On top of a robot's control cabinet a fixed roof sheet meets a removable lid, and this part shuts the seam between them from below and bears the lid's front edge. The datum is the roof's rear edge. Roof and lid are both 2 mm steel and lie level; the lid begins 1.5 mm behind the datum. The cabinet's side walls are 385 mm apart inside. From 8 mm behind the datum each wall has a ledge, level with the lid's underside, that bears the lid's sides. Someone may lean on the lid's edge with 200 N. Dust and drips of oil fall on the seam, and the cabinet is painted as a whole. One goes in each robot, 300 a year.

A flat strip under the seam does both jobs. It is laser cut from 2 mm DC01, the same steel as the roof, to which it is welded before painting.

The strip is 385 mm long, so it closes the seam from wall to wall. It reaches 12 mm forward under the roof, which gives room for the weld, and 7 mm back, which puts 5.5 mm under the lid and stops 1 mm short of the ledges. Its top is level with them, so the lid lies flat on all three.

A load on the lid draws the strip away from the roof, so the lever is the full 19 mm from the lip's rear edge to the weld, which lies along the strip's front edge. If the 200 N falls on 50 mm of the edge, the strip bends there with 3.8 N m, or 114 MPa. DC01 may yield from 140 MPa, so it holds, but with little to spare. The weld must be a 2 mm fillet over the whole 385 mm, not a few tacks: its 1.4 mm throat then sees about 230 MPa, and common steel filler yields above 400 MPa. A folded lip would be stiffer, but is not needed for this load.

CAD program (build123d, mm):

```python
"""Lid sill.

The origin lies at the level of the cabinet's underside, on the outer face of its 3 mm side wall and midway between front and back.
x runs along the seam, y to the rear and z up. The roof's rear edge is at y = LID_Y, its underside at z = CABINET_H - SHEET_T.
"""

from build123d import *

X, Y, Z = Vector(1, 0, 0), Vector(0, 1, 0), Vector(0, 0, 1)
SHEET_T = 2
CABINET_W = 390
CABINET_H = 488
LID_Y = -40
HUNG_T = 3


def outline(*corners):
    """A face through corners (x, y) or (x, y, radius)."""
    face = Face(Wire.make_polygon([c[:2] for c in corners]))
    for x, y, r in (c for c in corners if len(c) == 3):
        face = face.fillet_2d(r, [face.vertices().sort_by_distance((x, y, 0))[0]])
    return face if face.normal_at().Z > 0 else -face


def oblong(x0, x1, y0, y1, r=0):
    return outline(*[(x, y, r) if r else (x, y) for x, y in ((x0, y0), (x1, y0), (x1, y1), (x0, y1))])


def pad(faces, along, start, end, mode=Mode.ADD):
    """Extrudes sketches from start to end along X (drawn in y, z), Y (in x, z) or Z (in x, y)."""
    plane = Plane.YZ if along == X else Plane.XZ if along == Y else Plane.XY
    faces = faces if isinstance(faces, list) else [faces]
    extrude([f.moved(Pos(along * start) * plane.location) for f in faces], amount=end - start, dir=along, mode=mode)


with BuildPart() as sill:  # shuts the seam between roof and lid from below
    pad(oblong(SHEET_T - CABINET_W, -HUNG_T, LID_Y - 12, LID_Y + 7), Z, CABINET_H - 2 * SHEET_T, CABINET_H - SHEET_T)

result = sill.part
```
